- Turns a foam elevon on a model aircraft when a pushrod pulls or pushes. 60,000 a year, two per aircraft.
- Datum: the elevon's hinge line; v aft from it, z up, in mm. The part stands in a plane square to the hinge.
- Elevon: a slot 1.2 wide, v = 7.2 to 10.8, runs right through it. Its underside has a flat at z = -4.7, 6 wide, from v = 3.3, behind the bevelled nose, to 14; its top is at about z = 0.
- Pushrod: 0.8 mm steel wire with a Z-bend. It must hook in straight below the hinge, at v = 0, z = -11, and turn freely there.
- The horn goes in from below, with the rod already hooked on.
- Rod force: 3 N either way, from a stalled servo. Travel: 25° each way.

Foam can't take a point load, so the horn has to spread it. A peg fills the slot through the whole elevon and ends 0.5 mm above it. Under the elevon a foot 5.6 mm wide and 10.4 mm long lies on the flat. Glue holds both.

From the foot a blade 1.2 mm thick sweeps forward to the eye, because the rod has to act straight below the hinge while the slot is 9 mm behind it. The eye is 1 mm for the 0.8 mm wire, with at least 1.5 mm of material round it.

The 3 N acts about 6 mm below the flat, which makes 19 N mm. If the peg took all of that, its 3.6 by 1.2 mm section would see about 7 MPa, so unfilled nylon is enough, and it runs well on steel wire. The tool parts in the blade's middle plane and needs no slide.

CAD program (OpenSCAD, mm):

```openscad
// Horn.

$fn = 96;

DRAFT = 1.0;
FIT = 0.1;  // glue line, and room round a located piece
HORN_T = 1.2;
HORN_R = 11;
HORN_PEG_V = 9;
HORN_PEG = 3.6;
HORN_SEAT = -4.7;
ROD_D = 0.8;

eps = 0.01;
slice = 0.001;  // thickness of the widest section of a drafted piece
seam = 0.03;    // half width of the joint between blade and foot

foot = HORN_SEAT - 0.9;
peg = [HORN_PEG_V - HORN_PEG / 2, HORN_PEG_V + HORN_PEG / 2];

// A convex outline of four corners, the first two rounded.
module outline(corners, radius) {
    middle = (corners[0] + corners[1] + corners[2] + corners[3]) / 4;
    hull() {
        offset(r = radius) offset(delta = -radius) polygon(corners);
        polygon([corners[2], corners[3], middle]);
    }
}

// A convex outline, drawn to both sides; it narrows by the draft.
module prism(thickness, draft = DRAFT) {
    hull() {
        linear_extrude(slice, center = true) children();
        linear_extrude(thickness, center = true)
            offset(delta = -thickness / 2 * tan(draft)) children();
    }
}

module blade() {
    prism(HORN_T)
        outline([[-1.2, -HORN_R - 3.4], [-3.4, -HORN_R + 0.6], [4, foot], [peg[1], foot]], 2);
}

// The peg runs down through the foot into the blade.
module peg() {
    prism(HORN_T)
        outline([[peg[0], 0.5], [peg[1], 0.5], [peg[1], foot], [peg[0], foot - 2.5]], 1);
}

module foot() {
    prism(5.6, 0.5)
        translate([3.4, foot]) square([HORN_PEG_V + 4.8 - 3.4, HORN_SEAT - foot]);

    // joint along the top edge of the blade
    translate([4 - eps, foot - eps, -seam])
        cube([peg[0] - 4 + 2 * eps, 2 * eps, 2 * seam]);
}

// About the hinge line: a blade with its eye under the hinge, a foot, and a peg through the elevon.
module horn() {
    rotate([90, 0, 90])
        difference() {
            union() {
                blade();
                peg();
                foot();
            }
            translate([0, -HORN_R, 0])
                cylinder(r = ROD_D / 2 + FIT, h = 4, center = true);
        }
}

horn();
```
